One retaining piece is to serve three places in a warehouse robot. All three offer an M8 thread in the end of a shaft, on its axis.

- Drive wheel, two off: the hub has a 25 mm bore whose keyway reaches 15.8 from the axis. The shaft ends 1 mm below the hub's face. Side force up to 1 kN.
- Lift pinion, one off: bore 22, root circle 41 across, shaft end again 1 mm below the face.
- Vertical guide post, four off: 20 mm in diameter. The piece hangs under it and, on two of the posts, is the target of an M12 inductive switch, range 4 mm, whose face stands 21 from the post's axis. Under load the post leans up to 1.5 towards the switch and must not touch it.

The screw's head should not stand out. Yearly need: 1,400.

The three places overlap in a narrow window. The disc must cover a keyway that reaches 15.8 mm out, stay inside the pinion's 41 mm root circle, and end short of a switch face 21 mm from the axis. A diameter of 38 does all three: it leaves 2 mm to the switch, inside its 4 mm range and more than the 1.5 mm lean.

The thickness is 6 mm. An M8 countersink takes about 4.5 mm of it and leaves 1.5 mm of straight hole under the head. The full rim is also what the switch sees, so the disc has to be steel.

On wheel and pinion it bears on the hub, not on the shaft, because the shaft ends 1 mm lower. The seat is therefore faced flat.

It is turned from free-cutting bar, with a 0.5 mm chamfer on the outer edge, and parted off.

The model, in OpenSCAD:

```openscad
// End washer.

$fn = 96;

WASHER_D = 38;  // shaft end washers
WASHER_T = 6;
THREAD = 8;
CLEAR = 9;  // ISO 273 clearance hole
SUNK_HEAD = 2.24;  // ISO 10642 head, in thread diameters
LEAD_IN = 0.5;

module washer() {
    hole_r = CLEAR / 2;
    sink_r = SUNK_HEAD * THREAD / 2;
    sink_depth = sink_r - hole_r;  // 90 degree countersink

    rotate_extrude()
        polygon([
            [hole_r, 0],
            [WASHER_D / 2, 0],
            [WASHER_D / 2, WASHER_T - LEAD_IN],
            [WASHER_D / 2 - LEAD_IN, WASHER_T],
            [sink_r, WASHER_T],
            [hole_r, WASHER_T - sink_depth]
        ]);
}

washer();
```
